A gear motor's output shaft leaves through this part, which also centres the motor in the customer's frame. Datum: the front face of the gear plate that carries it; minus is forward.

- Frame: a pilot 12 mm across that ends at −10.5 mm. It stays in view, so it must not rust.
- Cover: its 12.2 mm hole, from −4.5 to −2 mm, goes over the part from the front. The frame lies against the cover's face at −4.5 mm.
- Gear plate: 1.2 mm thick, with a 10.5 mm hole. The part must stay in it for good.
- Bush: 9 mm outside, 10 mm long, from −8.4 to 1.6 mm. It takes up to 300 N sideways, when a hand leans on the shaft at rest, and a 50 N forward pull.
- A thrust shim 12 mm across turns just behind the bush, and may touch nothing else in front of it.
- A wire ring on the 6 mm shaft sits at −10.3 mm. It is fitted from the front, and spreads to 7.6 mm across on its way in.
- Yearly need: 50,000.

A round part with a true bore and a true outside is turned from bar. Mild steel is chosen because its end can be staked over. Nickel-chrome plating keeps the visible pilot bright.

The outside is 12 mm with a 0.4 mm chamfer to enter the frame. The 9 mm bore leaves a 1.5 mm wall and stops at a lip 2.1 mm thick, which takes the forward pull from the bush. The lip's hole is 7.8 mm, measured after plating, which leaves the spread ring 0.1 mm all round. A hole of 7.6 mm would leave it no clearance, and plating would narrow that further. Inside the bush's 0.3 mm chamfer, a ring 0.3 mm wide still takes the pull.

Behind the shoulder, a 10.47 mm spigot fits the plate's hole. Its end is staked over to 11.1 mm across and 0.3 mm thick. In shear, 50 N on π × 10.47 × 0.3 = 9.9 mm² is only 5 MPa. The 300 N sideways asks far more: at the bush's front edge it acts 9 mm from the plate's middle, and tips the part with 2,700 N·mm. Round the head's root this peaks at 2,700 / (π × 5.235² × 0.3) = 105 MPa. With the pull that makes 110 MPa, below the 136 MPa at which mild steel of 235 MPa yields in shear, so the head holds. The staked head ends at 1.5 mm, 0.1 mm short of the bush, so the shim runs on bronze alone.

The model, in build123d:

```python
"""Boss. z = 0 is the shoulder on the front plate. Its spigot is staked over behind the plate."""

from build123d import *

PLAY = 0.03  # clearance in the plate's hole, off the spigot
PAD_AT = 4.5
PLATE_T = 1.2
BOSS_D, BOSS_H, BOSS_CHAMFER = 12, 6, 0.4
BOSS_LIP_D, BOSS_LIP_T = 7.8, 2.1  # after plating; the spread ring, 7.6 across, must pass the lip
BOSS_SPIGOT_D, BOSS_HEAD_D, BOSS_HEAD_H = 10.5, 11.1, 0.3
BUSH_D = 9


def half_section(points, rounds=()):
    """Half a section (radius, z) for a revolve about z; rounds: (corner, radius)."""
    with BuildSketch() as half:
        Polygon(*points, align=None)
        for at, radius in rounds:
            fillet(half.vertices().sort_by_distance((*at, 0))[0], radius)
    return Plane.XZ * half.sketch


staked = True

r, spigot, bore, lip, front = BOSS_D / 2, (BOSS_SPIGOT_D - PLAY) / 2, BUSH_D / 2, BOSS_LIP_D / 2, -BOSS_H - PAD_AT
head, top = BOSS_HEAD_D / 2, PLATE_T + BOSS_HEAD_H
straight = PLATE_T + BOSS_HEAD_H * (head**2 - bore**2) / (spigot**2 - bore**2)
end = [(spigot, PLATE_T), (head, PLATE_T), (head, top), (bore, top)] if staked else [(spigot, straight), (bore, straight)]
with BuildPart() as boss:
    revolve(half_section([(lip, front), (r - BOSS_CHAMFER, front), (r, front + BOSS_CHAMFER), (r, 0), (spigot, 0), *end,
                     (bore, front + BOSS_LIP_T), (lip, front + BOSS_LIP_T)]), Axis.Z)

result = boss.part
```
